- Holds a motor-driver board above an aluminium turntable, and keeps its solder joints off the metal.
- Datum: turntable's axis on its top face, mm.
- The board is 62 × 116, with 3.2 holes at (±26, ±53). Its underside must lie at z = 8.
- M3 threads in the turntable lie under those holes.
- A cable feed-through stands in the middle: it has a hexagon 17 across flats and stands 5 high. Its wires rise through the board.
- Around it lies a gasket with an opening of 60.6 × 118.6.
- Jolts from driving; dry inside a closed hood.
- One for each robot, 150 a year.

An insulating sheet and four standoffs could be separate, but then five loose pieces must be lined up under a board. Here they are one piece of sintered PA12, which insulates and needs no tool at this volume.

The sheet is 2 mm thick and 60 × 118, so it drops into the gasket's opening with 0.3 mm to spare on each side. It leaves 6 mm of air under the board for solder tails. Four posts, 7.5 across and 8 high, set the board's height. Their 3.4 holes go right through, so one M3 screw at each corner clamps board and tray to the turntable.

The middle has a 22 mm hole. The feed-through's hexagon measures 19.6 over its corners, so the tray can go on after it is tightened.

The part in build123d (millimetres):

```python
"""Board tray."""

from build123d import *

TURRET_BOARD_H = 8
TURRET_BOARD_SCREWS = [(s * 26, t * 53) for s in (-1, 1) for t in (-1, 1)]
CLEAR = {2: 2.4, 2.5: 2.9, 3: 3.4, 4: 4.5, 5: 5.5, 6: 6.6}
Z = Vector(0, 0, 1)
CUT = Mode.SUBTRACT
STANDING = (Align.CENTER, Align.CENTER, Align.MIN)


def lift(pattern, z):
    return [(x, y, z) for x, y in pattern]


def outline(corners, plane=Plane.XY):
    """A sketch through corners (x, y), or (x, y, radius) where it is rounded."""
    if sum(a[0] * b[1] - a[1] * b[0] for a, b in zip(corners, corners[1:] + corners[:1])) < 0:
        corners = corners[::-1]
    with BuildSketch(plane) as sketch:
        Polygon(*[c[:2] for c in corners], align=None)
        for corner in corners:
            if len(corner) > 2 and corner[2]:
                fillet(sketch.vertices().sort_by_distance((*corner[:2], 0))[0], corner[2])
    return sketch.sketch


def prism(corners, start, end, plane=Plane.XY, mode=Mode.ADD):
    extrude(outline(corners, plane.offset(start)), end - start, dir=plane.z_dir, mode=mode)


def oblong(x0, x1, y0, y1, radius=0):
    return [(x0, y0, radius), (x1, y0, radius), (x1, y1, radius), (x0, y1, radius)]


def centred(length, width, radius=0):
    return oblong(-length / 2, length / 2, -width / 2, width / 2, radius)


def rods(points, way, diameter, length, mode=Mode.ADD):
    with Locations(*[Plane(p, z_dir=way).location for p in points]):
        Cylinder(diameter / 2, length, align=STANDING, mode=mode)


def disc(diameter, start, end, mode=Mode.ADD):
    rods([(0, 0, start)], Z, diameter, end - start, mode)


def holes(points, way, diameter, depth, counterbore=None, sink=0):
    """Holes that enter at the points; counterbore is (diameter, depth), sink the width of a 90 degree mouth."""
    rods(points, way, diameter, depth, CUT)
    if counterbore:
        rods(points, way, *counterbore, CUT)
    if sink:
        with Locations(*[Plane(p, z_dir=way).location for p in points]):
            Cone(diameter / 2 + sink, diameter / 2, sink, align=STANDING, mode=CUT)


with BuildPart() as tray:
    prism(centred(60, 118, 3), 0, 2)
    rods(lift(TURRET_BOARD_SCREWS, 0), Z, 7.5, TURRET_BOARD_H)
    holes(lift(TURRET_BOARD_SCREWS, 0), Z, CLEAR[3], TURRET_BOARD_H)
    disc(22, 0, 2, CUT)

result = tray.part
```
